This part holds one hub motor of a reception robot and lets it move up and down. The datum is the wheel's axle, with x fore and aft, y outboard and z up.

- Motor axle: 15 mm diameter along y, with a flat 6 mm below its centre, facing down. The wheel's middle is 44 mm outboard of the carrier's mid-plane.
- Two ball bushings, 21 mm outside and 57 mm long, stand upright at x = ±38 in that mid-plane.
- Two 28 mm coil springs press down on top, on the bushings' axes.
- The chassis plate's top is 26 mm above the axle at ride height. Its cut-out leaves x = ±24 and 19 mm inboard of the mid-plane.
- Travel is 8 mm down, where the carrier lands on the plate, and 10 mm up.

The worst load is 500 N on one wheel, and 10 N m of motor torque. We need 200 a year, for dry indoor use.

The wheel stands 44 mm outboard, so 500 N tilts the carrier with 22 N m. Both bushings resist that over their whole 57 mm, so the ears are exactly as tall as the bushings.

I mill it from 30 mm 6061-T6 bar. That thickness leaves 4.5 mm beside each 21.03 mm seat and gives the 28 mm springs a full landing. The seats are reamed with a little play, because a press fit would close the ball bushings; they are bonded instead.

The ears start 34 mm above the axle, which is the plate's 26 plus the 8 mm of travel, so they are the lower stop themselves. Only a 32 mm wide lug passes down through the plate, with 8 mm free on each side.

Two M6 set screws come up through the lug onto the axle's flat. At 5 kN each and a friction of 0.15 they hold 2 x 5 x 0.15 x 13.5 = 20 N m, twice the motor's peak.

The model, in OpenSCAD:

```openscad
// Axle carrier. Holds a hub motor by the flat of its axle, which looks down, and slides on two rods.

$fn = 96;

PLATE_Z = 88;
PLATE_T = 8;
PLATE_TOP = PLATE_Z + PLATE_T;
WHEEL_D = 140;
AXLE_D = 15;
CARRIER_T = 30;
CARRIER_HALF = 54;
LUG_HALF = 16;
LUG_LOW = 16;
EAR_H = 57;
DROOP = 8;
EAR_LOW = PLATE_TOP + DROOP - WHEEL_D / 2;  // above the axle
ROD_X = 38;
BUSH_SEAT = 21.03;
AXLE_SCREWS = 7;
SIDES = [-1, 1];
EAR_R = 2;
LUG_R = 6;
INNER_R = 7;
eps = 0.01;

// A rectangle with rounded corners, centred on x = 0, from low upwards.
module rounded(half, low, height, r) {
    offset(r = r) offset(delta = -r)
        translate([-half, low]) square([2 * half, height]);
}

// Fills the corner between the lug and the ear on the +x side.
module inner_fillet() {
    difference() {
        translate([LUG_HALF - eps, EAR_LOW - INNER_R])
            square(INNER_R + eps);
        translate([LUG_HALF + INNER_R, EAR_LOW - INNER_R])
            circle(INNER_R);
    }
}

module carrier_profile() {
    rounded(CARRIER_HALF, EAR_LOW, EAR_H, EAR_R);
    rounded(LUG_HALF, -LUG_LOW, LUG_LOW + EAR_LOW + EAR_H / 2, LUG_R);
    inner_fillet();
    mirror([1, 0]) inner_fillet();
}

difference() {
    rotate([90, 0, 0])
        linear_extrude(CARRIER_T, center = true) carrier_profile();

    // axle
    rotate([90, 0, 0])
        cylinder(d = AXLE_D, h = CARRIER_T + 2 * eps, center = true);

    for (s = SIDES) {
        // bush seats
        translate([s * ROD_X, 0, EAR_LOW - 1])
            cylinder(d = BUSH_SEAT, h = EAR_H + 2);

        // axle screws
        translate([0, s * AXLE_SCREWS, -LUG_LOW - eps])
            cylinder(d = 6, h = LUG_LOW + eps);
    }
}
```
